Lower half of the housing of a small suction fan in a window cleaning robot: it leads air into the impeller and slows it on the way out. Datum: fan axis; heights above the window glass, mm.
- Impeller: 68 diameter, nine blades, lower face at 18.9, shroud 1.5 thick with an eye of 26; 18,500 rpm, anticlockwise seen from above. Air should not leak back past the eye.
- Upper housing half: meets this one at 25, outside diameter 86, with a recess of 84, 1.2 deep, to centre on.
- Four chassis bosses end at 23, on a radius of 47.5, at 30°, 150°, 210° and 330°. Screws of 2.9 pass through both halves into them.
- A foam ring, 74 outside and 62 inside, presses on the underside; the chassis floor below it is at 14, and the foam needs a gap of 2.1.
- 2.8 kPa of suction, damp air.
- 60,000 a year.

Inlet, diffuser and half the casing all open upward or downward, so one ABS moulding from a two-plate tool makes them together, with walls and floor of 2 mm.

The foam's gap puts the underside at 16.1 mm. The inlet is 22 mm wide with a flared mouth, and its collar, 24.8 mm across, reaches up into the impeller's eye. Only 0.6 mm is left all round, so little air runs back from the high-pressure side. The impeller turns 0.8 mm above the floor.

Round the impeller stand 11 vanes, 1.3 mm thick, which turn the whirling air's speed into pressure. They begin about 1 mm outside the impeller's rim. Eleven shares no factor with nine, so the blades don't all pass a vane at the same moment and hum together.

A rim 1 mm high and 83.8 mm across centres the upper half. Four ears, 2 mm thick, fill the room between the bosses and the parting face.

The part in FreeCAD (millimetres):

```python
"""Fan base."""

import math
import FreeCAD as App
import Part
from FreeCAD import Vector

DRAFT, FINE_DRAFT = 1, 0.5  # walls; ribs, bosses and bores
LARGE_CLEAR = 3.2
FAN_D = 86
FAN_WALL = 2
FAN_Z0 = 16.1
FAN_SPLIT = 25
INLET_D = 22
FAN_EAR_R, FAN_EAR_ANGLES, FAN_EAR_D, FAN_EAR_T = 47.5, (30, 150, 210, 330), 8, 2
IMPELLER_D = 68
SHROUD_Z = 18.9
SHROUD_T = 1.5
VANES = 11

ORIGIN, UP = Vector(0, 0, 0), Vector(0, 0, 1)


def toward(start, length, angle):
    return start[0] + length * math.cos(math.radians(angle)), start[1] + length * math.sin(math.radians(angle))


FAN_EARS = [toward((0, 0), FAN_EAR_R, angle) for angle in FAN_EAR_ANGLES]


def oblong(length, width, z):
    """A slot's outline along X, centred on the Z axis."""
    x, r = (length - width) / 2, width / 2
    a, b, c, d = Vector(-x, -r, z), Vector(x, -r, z), Vector(x, r, z), Vector(-x, r, z)
    return Part.Wire([
        Part.LineSegment(a, b).toShape(),
        Part.Arc(b, Vector(x + r, 0, z), c).toShape(),
        Part.LineSegment(c, d).toShape(),
        Part.Arc(d, Vector(-x - r, 0, z), a).toShape(),
    ])


def lean(height, draft=FINE_DRAFT):
    return abs(height) * math.tan(math.radians(draft))


def boss(d, z0, z1, draft=FINE_DRAFT):
    """A round boss or hole, d across at z0, that narrows toward z1."""
    return Part.makeCone(d / 2, d / 2 - lean(z1 - z0, draft), abs(z1 - z0), Vector(0, 0, z0), Vector(0, 0, z1 - z0))


def cap_outline(width, mouth, end, z):
    """An ear's outline: square at the mouth, where it joins the wall, and round at the far end."""
    middle = end - width / 2
    a, b = Vector(middle, width / 2, z), Vector(mouth, width / 2, z)
    c, d = Vector(mouth, -width / 2, z), Vector(middle, -width / 2, z)
    return Part.Wire([
        Part.LineSegment(a, b).toShape(),
        Part.LineSegment(b, c).toShape(),
        Part.LineSegment(c, d).toShape(),
        Part.Arc(d, Vector(end, 0, z), a).toShape(),
    ])


BLADE_Z = SHROUD_Z + SHROUD_T


def fan_ears(z):
    mouth, end = FAN_D / 2 - 1.5, FAN_EAR_R + FAN_EAR_D / 2
    inset = lean(FAN_SPLIT - z, DRAFT)
    ear = Part.makeLoft([
        cap_outline(FAN_EAR_D - 2 * inset, mouth + inset, end - inset, z),
        cap_outline(FAN_EAR_D, mouth, end, FAN_SPLIT),
    ], True, True)
    return [ear.rotated(ORIGIN, UP, angle) for angle in FAN_EAR_ANGLES]


floor, inside = FAN_Z0 + FAN_WALL, FAN_D / 2 - FAN_WALL
base = boss(FAN_D, FAN_SPLIT, FAN_Z0, DRAFT)
# the cavity's seam lies behind a vane, so the wall between vanes stays whole
base = base.cut(boss(2 * inside, FAN_SPLIT, floor, DRAFT).rotated(ORIGIN, UP, 8))

# centres the cover
lip = Part.makeCylinder(inside + 0.9, 1, Vector(0, 0, FAN_SPLIT))
lip = lip.cut(Part.makeCylinder(inside, 1, Vector(0, 0, FAN_SPLIT)))

ears_z = FAN_SPLIT - FAN_EAR_T
inlet = boss(INLET_D + 2.8, floor, BLADE_Z - 0.3, DRAFT)  # the inlet reaches into the impeller's eye

# diffuser vanes
inset = lean(FAN_SPLIT - floor)
vane = Part.makeLoft([
    oblong(15.5, 1.3, floor),
    oblong(15.5 - 2 * inset, 1.3 - 2 * inset, FAN_SPLIT),
], True, True)
vane = vane.rotated(ORIGIN, UP, 66).translated(Vector(IMPELLER_D / 2 + 3.9, 0, 0))
vanes = [vane.rotated(ORIGIN, UP, i * 360 / VANES) for i in range(VANES)]

base = base.multiFuse([lip, inlet] + fan_ears(ears_z) + vanes)

for x, y in FAN_EARS:
    base = base.cut(Part.makeCylinder(LARGE_CLEAR / 2, FAN_EAR_T, Vector(x, y, ears_z)))

mouth_z = FAN_Z0 + 1.4
base = base.cut(Part.makeCone(INLET_D / 2 + 1.5, INLET_D / 2 + 0.1, 1.4, Vector(0, 0, FAN_Z0)))
base = base.cut(Part.makeCone(INLET_D / 2 + 0.1, INLET_D / 2, BLADE_Z - mouth_z, Vector(0, 0, mouth_z)))

result = base.removeSplitter()
Part.show(result)
```
